In each pole of a breaker a copper strap, 18 wide and 4 mm thick, doubles back under the fixed contact, and an arc must not strike its bend. Along the pole (y) and out from the mounting face (z), the lower run lies at z = 3 to 7, the bend's outer face at y = 28 with an outer radius of 7.4, and the upper run at z = 18 to 22, ending at y = 48. A contact tip covers y = 36 to 44 on top, up to z = 24, and a moving arm slams onto it and then presses with 20 N. The channel is 22 mm wide and begins at y = 26. The piece goes on after the tip is brazed; 300,000 are needed a year.

Two jobs meet here: cover the bend, and keep the free upper run from being hammered down. One moulding does both.

It is compression moulded in BMC, which stands the arc's heat without melting. A hood, 1.6 mm thick at its root, follows the bend with at least 0.15 mm of room and stops at least 0.4 mm short of the tip. Its top, at z = 23.75, stays below the contact face, so the arm can't land on it.

Inside the loop a solid block, 10.9 mm high, fills the space between the runs, with 0.05 mm at each face by the side wall and about 0.2 mm at the drafted end. The arm's blow then passes through it into the lower run and the floor.

A single side wall joins hood and block. The other side is open, so the shield slides on sideways over the finished strap. It is 21.5 mm wide, and the channel's walls then keep it from sliding off. Moulded across the pole, it needs only 0.55 degrees of draft.

CAD program (CadQuery, mm):

```python
"""Loop shield. Slides onto the line strap from the side: a hood over the loop, and a prop under the fixed tip."""

import cadquery as cq

DRAFT = 1
FLOOR = 3
STRAP_T = 4
STRAP_W = 18
STRAP_R = 3.4
TIP_Y, TIP_Z, TIP_L, TIP_T = 40, 24, 8, 2
LOOP_Y = TIP_Y - 10
RUNNER_Y = TIP_Y + 8
PLAY = 0.15


def outline(left, bottom, right, top, radius):
    """A rectangle with its upper left corner rounded."""
    return (
        cq.Workplane("XY")
        .moveTo(left, bottom)
        .lineTo(right, bottom)
        .lineTo(right, top)
        .lineTo(left + radius, top)
        .tangentArcPoint((left, top - radius), relative=False)
        .close()
    )


top, back, side, wall = TIP_Z - TIP_T, LOOP_Y - STRAP_T / 2, STRAP_W / 2 + PLAY, 1.6
low, high = FLOOR + STRAP_T + 0.05, top - STRAP_T - 0.05
bend = STRAP_R + STRAP_T + PLAY  # inside radius of the hood

# moulded along z, which lies across the pole
space = outline(back - PLAY, 0, RUNNER_Y, top + PLAY, bend).extrude(2 * side + wall + 1, taper=-0.55)
hood = (
    outline(back - PLAY - wall, low, TIP_Y - TIP_L / 2 - 0.4, top + PLAY + wall, bend + wall)
    .extrude(2 * side + wall, taper=0.55)
    .cut(space)
)

prop_section = (
    cq.Sketch()
    .polygon([
        (back + STRAP_T + PLAY, low),
        (RUNNER_Y - 2, low),
        (RUNNER_Y - 2, high),
        (back + STRAP_T + PLAY, high),
        (back + STRAP_T + PLAY, low),
    ])
    .vertices("<X")
    .fillet(STRAP_R)
    .reset()
    .vertices(">X")
    .fillet(1)
    .reset()
)
prop = cq.Workplane("XY").placeSketch(prop_section).extrude(2 * side, taper=0.55)

plate = outline(back - PLAY - wall, low, RUNNER_Y - 2, top + PLAY + wall, bend + wall).extrude(-wall, taper=DRAFT)

result = plate.union(hood).union(prop)
```
